- Sits on a small gear motor and drives the screw of one digit in a prosthetic hand.
- Motor shaft: 3 mm, with a flat 1 mm from its axis. It ends 4.5 mm below the drive frame's underside.
- Mating gear: module 0.4, 20°, 22 teeth, stainless steel. Its axis is 10 mm away, its teeth lie 0.5 to 3.5 mm below the frame.
- Torque up to 51 N mm when the digit closes and 41 when it opens; about 1,230 rpm running free.
- Inside the palm or, for the thumb's drive, inside the thumb's root; gloved for wet work; 600 a year.

A centre distance of 10 mm at module 0.4 makes 50 teeth in all, so this gear has 28. It turns the screw 1.27 times as fast as the motor.

At the pitch radius of 5.6 mm, 51 N mm gives 9 N on a tooth. With a form factor of 0.35 that is 9 / (3 × 0.4 × 0.35) = 21 MPa in a 3 mm face. Brass bears it easily, cuts cleanly and runs well on the stainless mate.

The blank is turned, the D bore broached and the teeth hobbed. Each tooth is 0.04 mm thin, so that the pair doesn't bind.

The bore is 3.04 mm, with its flat at 1.02 mm. It slips on without force, which spares the motor's gearbox, and is bonded; the flat carries the torque. Without a hub the gear stays a plain disc, and it clears the frame by 0.5 mm.

The model, in FreeCAD:

```python
"""Motor gear. z = 0 is its lower face, 3.5 mm below the drive frame's underside."""

import math
import FreeCAD as App
import Part
from FreeCAD import Vector


def polar(r, angle):
    return Vector(r * math.cos(math.radians(angle)), r * math.sin(math.radians(angle)), 0)


MODULE = 0.4
MOTOR_TEETH = 28
GEAR_W = 3
BACKLASH = 0.04
MOTOR_BORE = 3.04
MOTOR_BORE_FLAT = 1.02


def teeth(count):
    """Involute spur teeth, 20 degrees, with a tooth on +x."""
    pitch = MODULE * count / 2
    base, root, tip = pitch * math.cos(math.radians(20)), pitch - 1.25 * MODULE, pitch + MODULE
    involute = lambda r: math.degrees(math.sqrt(max(r * r / base**2 - 1, 0)) - math.acos(min(base / r, 1)))
    half = lambda r: math.degrees((math.pi * MODULE / 2 - BACKLASH) / (2 * pitch)) + involute(pitch) - involute(r)
    edges = []
    for k in range(count):
        mid, step = 360 * k / count, 360 / count
        for points in (
            [polar(r, mid - half(r)) for r in (root, pitch, tip)],
            [polar(tip, mid + side * half(tip)) for side in (-1, 0, 1)],
            [polar(r, mid + half(r)) for r in (tip, pitch, root)],
            [polar(root, mid + a) for a in (half(root), step / 2, step - half(root))],
        ):
            edges.append(Part.Arc(*points).toShape())
    return Part.Face(Part.Wire(edges))


gear = teeth(MOTOR_TEETH).extrude(Vector(0, 0, GEAR_W))

# D bore for the motor's shaft, flat to +x
bore = Part.makeCylinder(MOTOR_BORE / 2, GEAR_W)
bore = bore.cut(Part.makeBox(MOTOR_BORE - MOTOR_BORE_FLAT, 2 * MOTOR_BORE, GEAR_W,
                             Vector(MOTOR_BORE_FLAT, -MOTOR_BORE, 0)))
gear = gear.cut(bore)

result = gear
Part.show(result)
```
